- Carries the pilot's camera ahead of a drone's top plate.
- Datum: centre of the craft at ground level; nose toward −y, z up.
- Plate: 3 mm thick, underside at z 33, front edge at y −42. M2 × 8 screws from above at (±6, −36.5), with lock nuts 4 mm across flats and 2.2 high. Two 2.2 mm holes at (±11, −38) are free for locating.
- Camera: 20 mm wide, 13 g. Each side has two M2 threads, 3 deep and 6 apart; the upper lies at y −59, z 33.5. M2 × 5 screws. It goes in from the front.
- Tilt: 0 to 30 degrees up, stopped at both ends, clamped by screws.
- The camera's 1.8 mm lead comes from behind at about x 3.5, z 26.5. Blades turn below z 16 and must never catch it.
- 20 g landings. 60 a year.

Since the threads are in the camera's sides, two cheeks are the natural holder. They stand 20.2 mm apart and open out slightly at the front, so the camera slides in.

Each cheek is 2.9 mm thick, which leaves about 2 mm of an M2 × 5 in the camera. The upper screw turns in a round hole. The lower runs in an arc slot of 6 mm radius, whose ends stop it at 0 and 30 degrees.

The landing load is 0.013 × 196 = 2.5 N, 17 mm ahead of the plate. With cheeks about 9 mm deep there, that is under 1 MPa; crashes are what the depth is for. PA12 printed on its side puts the layers along the cheeks.

The 4.5 mm foot lies under the plate. Two pegs locate it, and hexagonal pockets hold the nuts. A ring at its back takes the lead through a 1.3 mm mouth, narrower than the lead, so it stays in.

CAD program (CadQuery, mm):

```python
"""Camera bracket. A forked foot under the nose and two cheeks. The upper screw is the pivot; the lower clamps in a slot, whose ends are the stops."""

from math import cos, degrees, radians, sin
import cadquery as cq

DECK = 36                       # upper face of the top plate
TOP_T = 3
UNDER = DECK - TOP_T
M2 = 2
M2_CLEAR = 2.2
M2_NUT = (4, 1.6, 2.2)
PLAY = 0.3
NUT_PLAY = 0.1
PEG_D = 2
PEG_H = 1.3
PIVOT_Y, PIVOT_Z, CLAMP_R = -59, 33.5, 6
CAM_RANGE = (0, 30)
CAM_W = 20
CHEEK_IN, CHEEK_T, CHEEK_LEAD = CAM_W / 2 + 0.1, 2.9, -66.5  # ahead of CHEEK_LEAD the cheeks open out for the camera
BRACKET_BACK, BRACKET_T, CHEEK_ROOT, BRACKET_SCREWS = -31, 4.5, 9, [(-6, -36.5), (6, -36.5)]
BRACKET_PEGS = [(-11, -38), (11, -38)]
BRACKET_FORK = [(4, -41), (CHEEK_IN, -48.5)]
GUIDE_X, GUIDE_Z, GUIDE_L, GUIDE_D, GUIDE_BORE, GUIDE_MOUTH = 3.5, 26.5, 2.6, 5.4, 2.2, 1.3  # keeps the camera's lead off the blades
CHEEK = [(BRACKET_BACK, UNDER, 0), (-48, UNDER, 2), (-54, 39.5, 3), (-61.5, 39.5, 4), (-69.5, 24, 3), (-66, 21.5, 3),
         (-55, 21.5, 6), (-42, UNDER - CHEEK_ROOT, 6), (BRACKET_BACK, UNDER - CHEEK_ROOT, 0)]


def mirrored(points):
    return [(-x, y) for x, y in reversed(points)]


def peg(d=PEG_D, height=PEG_H):
    """A locating peg with its lead-in, standing on z = 0."""
    return cq.Workplane("XY").circle(d / 2).extrude(height).faces(">Z").edges().chamfer(PLAY)


def around_pivot(r, angle):
    """A point (y, z) at a radius and an angle in degrees about the pivot."""
    return PIVOT_Y + r * cos(radians(angle)), PIVOT_Z + r * sin(radians(angle))


fork = BRACKET_FORK + [(CHEEK_IN, BRACKET_BACK)]
slack = degrees((M2_CLEAR - M2) / 2 / CLAMP_R)
start, end = 270 - CAM_RANGE[1] + slack, 270 - CAM_RANGE[0] - slack
middle = (start + end) / 2
inner, outer = CLAMP_R - M2_CLEAR / 2, CLAMP_R + M2_CLEAR / 2

bracket = cq.Workplane("XY").workplane(offset=UNDER).polyline(fork + mirrored(fork)).close().extrude(-BRACKET_T)

for side in (-1, 1):
    plane = cq.Workplane("YZ", origin=(side * CHEEK_IN, 0, 0))
    cheek = plane.polyline([(y, z) for y, z, r in CHEEK]).close().extrude(side * CHEEK_T)
    for y, z, r in CHEEK:
        if r:
            corner = (side * (CHEEK_IN + CHEEK_T / 2), y, z)
            cheek = cheek.edges(cq.selectors.NearestToPointSelector(corner)).fillet(r)
    pivot = plane.moveTo(PIVOT_Y, PIVOT_Z).circle(M2_CLEAR / 2).extrude(side * CHEEK_T)
    slot = (
        plane.moveTo(*around_pivot(inner, start))
        .threePointArc(around_pivot(inner, middle), around_pivot(inner, end))
        .tangentArcPoint(around_pivot(outer, end), relative=False)
        .threePointArc(around_pivot(outer, middle), around_pivot(outer, start))
        .tangentArcPoint(around_pivot(inner, start), relative=False)
        .close()
        .extrude(side * CHEEK_T)
    )
    lead = (
        cq.Workplane("XY", origin=(side * CHEEK_IN, CHEEK_LEAD, PIVOT_Z))
        .polyline([(0, 0), (0, -4), (side, -4)])
        .close()
        .extrude(CAM_W, both=True)
    )
    bracket = bracket.union(cheek.cut(pivot).cut(slot).cut(lead))

bracket = bracket.cut(cq.Workplane("XY").pushPoints(BRACKET_SCREWS).circle(M2_CLEAR / 2).extrude(DECK))
nut_r = (M2_NUT[0] + NUT_PLAY) / 2 / cos(radians(30))
nut_corners = [(nut_r * cos(radians(a)), nut_r * sin(radians(a))) for a in range(30, 390, 60)]
for x, y in BRACKET_SCREWS:
    nut = cq.Workplane("XY", origin=(x, y, UNDER - BRACKET_T)).polyline(nut_corners).close().extrude(M2_NUT[2])
    bracket = bracket.cut(nut)

back = cq.Workplane("XZ", origin=(GUIDE_X, BRACKET_BACK, GUIDE_Z))
guide = (
    back.moveTo(-GUIDE_D / 2, GUIDE_D / 2)
    .lineTo(-GUIDE_D / 2, 0)
    .threePointArc((0, -GUIDE_D / 2), (GUIDE_D / 2, 0))
    .lineTo(GUIDE_D / 2, GUIDE_D / 2)
    .close()
    .extrude(GUIDE_L)
    .cut(back.circle(GUIDE_BORE / 2).extrude(GUIDE_L))
    .cut(back.moveTo(0, -GUIDE_D / 2).rect(GUIDE_MOUTH, GUIDE_D).extrude(GUIDE_L))
)
bracket = bracket.union(guide)

for x, y in BRACKET_PEGS:
    bracket = bracket.union(peg().translate((x, y, UNDER)))

result = bracket
```
